When a mining transformer is opened, each end cover, with the cable box on its outer face, hangs from two slings; the whole is estimated at 560 kg. Design the lifting point, one for each sling, that stands on the cover's arched top edge: an arc of 564 mm radius about an axis 104 mm above the cover's middle, on plate 36 mm thick. The shackle's centre lies 290 mm to the side and 626 mm above the middle, the slings lean toward each other across the machine, and one of them may briefly take everything, 5.5 kN. It works underground in damp and coal dust, and 800 are wanted yearly.

A flat eye is enough, provided that the slings pull in its plane. It therefore stands across the machine, where two slings that lean together load it edgewise and don't bend it. It is cut from 15 mm S355 plate and needs no machining.

- **Foot:** the lower edge is cut to the cover's 564 mm radius, so it sits without a gap on the sloping edge, with about 89 mm of weld on each side.
- **Thickness:** 15 mm takes up less than half of the 36 mm edge. The eye can then stand flush with the cover's outer face, on the side where the cable box hangs, and the cover tilts less.
- **Head:** a 38 mm radius round a 42 mm shackle hole leaves 17 mm of metal at each side. With all the weight on one eye, 5,500 N / (2 x 17 x 15) = 11 MPa.
- **Under the hole:** 12 mm of plate remains above the cover's edge.

CAD program (CadQuery, mm):

```python
"""Cover eye. The origin is the shackle hole's centre, at mid-thickness; the cover's middle lies 290 mm toward -Y and 626 mm below it."""

import cadquery as cq

ARC_OFFSET = 104  # axis of the cover's top arc, above the cover's middle
FLANGE_R = 564
EYE_Y, EYE_Z = 290, 626
EYE_T, EYE_R, EYE_HOLE = 15, 38, 42

flange = (
    cq.Workplane("YZ")
    .center(-EYE_Y, ARC_OFFSET - EYE_Z)
    .circle(FLANGE_R)
    .extrude(EYE_T, both=True)
)

result = (
    cq.Workplane("YZ")
    .moveTo(-EYE_R, 0)
    .threePointArc((0, EYE_R), (EYE_R, 0))
    .lineTo(EYE_R, -2 * EYE_R)
    .lineTo(-EYE_R, -2 * EYE_R)
    .close()
    .moveTo(0, 0)
    .circle(EYE_HOLE / 2)
    .extrude(EYE_T / 2, both=True)
    .cut(flange)
)
```
